- Job: long upright wall of a pallet cart's welded frame, holding four shaft ends and a gearbox.
- Datum: y from the cart's middle, z from the wheel plane; inner face at x 360.
- Shaft housings at (±485, 70) and (±323, 85), from outside: spigot 79.9, flange 110 seated at x 367, four M6 at 45° on 94. Load: up to 8.3 kN each.
- Gearbox inside at (0, 85): pilot 80, four M10 at 45° on 100.
- M6 threads: (166.7, 90.2), (202.7, 90.2), (−166.7, 79.8), (−202.7, 79.8).
- Screws pass through: M6 at (±90, 85); M8 at (±577, 42), (±605, 42). Cable grommet, 10 mm hole: (558, 70).
- A floor plate butts inside, z 19 to 25.
- Moving parts above: z 151, or 130 beyond y ±540. A nose sheet's underside slopes from z 122.7 at y ±547 to 89.6 at ±618, and closes the ends at ±619.
- 300 yearly.

Four bearings must line up with their partners across a weldment, and that decides how the plate is made. The outline and plain holes are laser-cut and drilled. The 80 mm bores, their seats and the threads around the housings are finished only after the frame is welded, when it has stopped moving.

The plate is 8 mm S355. The seats are spot-faced 1 mm deep, so 7 mm is left: seven pitches for an M6 screw. A load of 8.3 kN on 80 by 7 mm presses with only 15 MPa.

The top edge runs at z 148, which leaves 3 mm under the moving parts. At y ±533 it steps down, ahead of the lower ones, then follows the nose sheet's slope about 1 mm beneath it. The plate is 1,236 long.

The axle bores leave 11 mm of plate below them. Their 112 mm spot faces run off the lower edge, so those flanges aren't supported at the very bottom; all four screws still stand in full metal.

CAD program (FreeCAD, mm):

```python
"""Right side plate, drawn flat: x here is the brief's y, y is its z, and z runs outward from the inner face at its x 360."""

import math
import FreeCAD as App
import Part
from FreeCAD import Vector

SIDES = (-1, 1)
AXLE_Y, AXLE_Z = 485, 70  # the axles sit low enough for the tow eyes to clear a flat floor
LIFT_Y = 323
LIFT_Z = 85
SIDE_T = 8
SIDE_TOP = 148
SIDE_STEP_Y = 533
BELLY = 19
FLOOR_Y = 618
WALL_Y = 547
POSTS = [(y, LIFT_Z) for y in (-90, 90)]
SMALL_GROMMET_D = 10
SIDE_LEAD = (-558, 70)
HOUSING_D = 110
SPIGOT_D = 80
HOUSING_PCD = 94
SPOT_D, SPOT_DEPTH = HOUSING_D + 2, 1  # the housings sit on spot faces, cut with their bores in the welded chassis
CHAIN_12B = dict(pitch=19.05, roller=12.07)
LIFT_PINION, LIFT_SPROCKET, LIFT_LINKS = 11, 17, 48
LIFT_BOX = dict(pilot=80, pcd=100)
SHOE_AT = 195
SHOE_R = 150
TENSIONER_SCREWS = [(-18, 45), (18, 45)]
NOSE_Y = 622
FRAME_T = 3
FRAME_TOP = 126
SLOPE = 25
NOSE_L = NOSE_Y - WALL_Y
FALL = math.tan(math.radians(SLOPE))
BROW_Z = FRAME_TOP - NOSE_L * FALL
CHEEK_SCREWS = [(17, 42), (45, 42)]


def polar(r, angle):
    return r * math.cos(math.radians(angle)), r * math.sin(math.radians(angle))


def around(centre, spots):
    return [(centre[0] + x, centre[1] + y) for x, y in spots]


def bolt_circle(d):
    return [polar(d / 2, a) for a in (45, 135, 225, 315)]


def both_ways(points):
    """A half outline and its mirror image."""
    return [*points, *[(-p[0], *p[1:]) for p in reversed(points)]]


def plate(points, thickness):
    """A plate through (x, y) or (x, y, corner radius)."""
    corners = [Vector(p[0], p[1], 0) for p in points]
    solid = Part.Face(Part.makePolygon(corners + corners[:1])).extrude(Vector(0, 0, thickness))
    for radius in sorted({p[2] for p in points if len(p) > 2}):
        spots = [p[:2] for p in points if p[2:] == (radius,)]
        edges = [e for e in solid.Edges
                 if any(math.dist(p, (e.CenterOfMass.x, e.CenterOfMass.y)) < 1e-4 for p in spots)]
        solid = solid.makeFillet(radius, edges)
    return solid


def holes(spots, d, floor=-1):
    """Cutters from the floor up through the outer face."""
    return [Part.makeCylinder(d / 2, SIDE_T + 1 - floor, Vector(x, y, floor)) for x, y in spots]


def pitch_radius(chain, teeth):
    return chain["pitch"] / 2 / math.sin(math.pi / teeth)


def strand_lean(chain, small, large, span):
    return math.degrees(math.asin((pitch_radius(chain, large) - pitch_radius(chain, small)) / span))


def shoe_crest():
    """From the pinion: the crest of the shoe that takes up a lift chain's spare length."""
    chain, lean = CHAIN_12B, strand_lean(CHAIN_12B, LIFT_PINION, LIFT_SPROCKET, LIFT_Y)
    spare = chain["pitch"] * (LIFT_LINKS - (LIFT_PINION + LIFT_SPROCKET) / 2) - LIFT_Y * (2 + math.radians(lean) ** 2)
    way, inward = Vector(*polar(1, -lean), 0), Vector(*polar(1, 90 - lean), 0)
    apex = way * SHOE_AT + inward * (math.sqrt(2 * spare * SHOE_AT * (LIFT_Y - SHOE_AT) / LIFT_Y) - pitch_radius(chain, LIFT_PINION))
    centre = apex - inward * math.sqrt((SHOE_R + chain["roller"] / 2) ** 2 - (chain["pitch"] / 2) ** 2)
    return centre.x, centre.y + SHOE_R


SHOE_CREST = shoe_crest()
SHAFTS = [(-AXLE_Y, AXLE_Z), (AXLE_Y, AXLE_Z), (-LIFT_Y, LIFT_Z), (LIFT_Y, LIFT_Z)]
HOUSING_SCREWS = [p for shaft in SHAFTS for p in around(shaft, bolt_circle(HOUSING_PCD))]


def under_slope(y, gap=0):
    """The height of the end frame's underside, y behind its face."""
    return BROW_Z + y * FALL - (FRAME_T + gap) / math.cos(math.radians(SLOPE))


def side_plate_blank():
    blank = plate(both_ways([(FLOOR_Y, BELLY), (FLOOR_Y, under_slope(NOSE_Y - FLOOR_Y, 1), 5), (WALL_Y, under_slope(NOSE_L, 1)),
                             (SIDE_STEP_Y, under_slope(NOSE_L, 1), 4), (SIDE_STEP_Y, SIDE_TOP, 5)]), SIDE_T)
    cutters = holes(SHAFTS, SPIGOT_D)
    cutters += holes(POSTS, 6.6)
    cutters += holes([(0, LIFT_Z)], LIFT_BOX["pilot"])
    cutters += holes(around((0, LIFT_Z), bolt_circle(LIFT_BOX["pcd"])), 11)
    cutters += holes([(s * y, LIFT_Z + s * z) for s in SIDES for y, z in around(SHOE_CREST, TENSIONER_SCREWS)], 6)
    cutters += holes([(s * (NOSE_Y - y), z) for s in SIDES for y, z in CHEEK_SCREWS], 9)
    cutters += holes([(-SIDE_LEAD[0], SIDE_LEAD[1])], SMALL_GROMMET_D)
    return blank.cut(cutters)


part = side_plate_blank()
part = part.cut(holes(SHAFTS, SPOT_D, SIDE_T - SPOT_DEPTH))
part = part.cut(holes(HOUSING_SCREWS, 6))

result = part.removeSplitter()
Part.show(result)
```
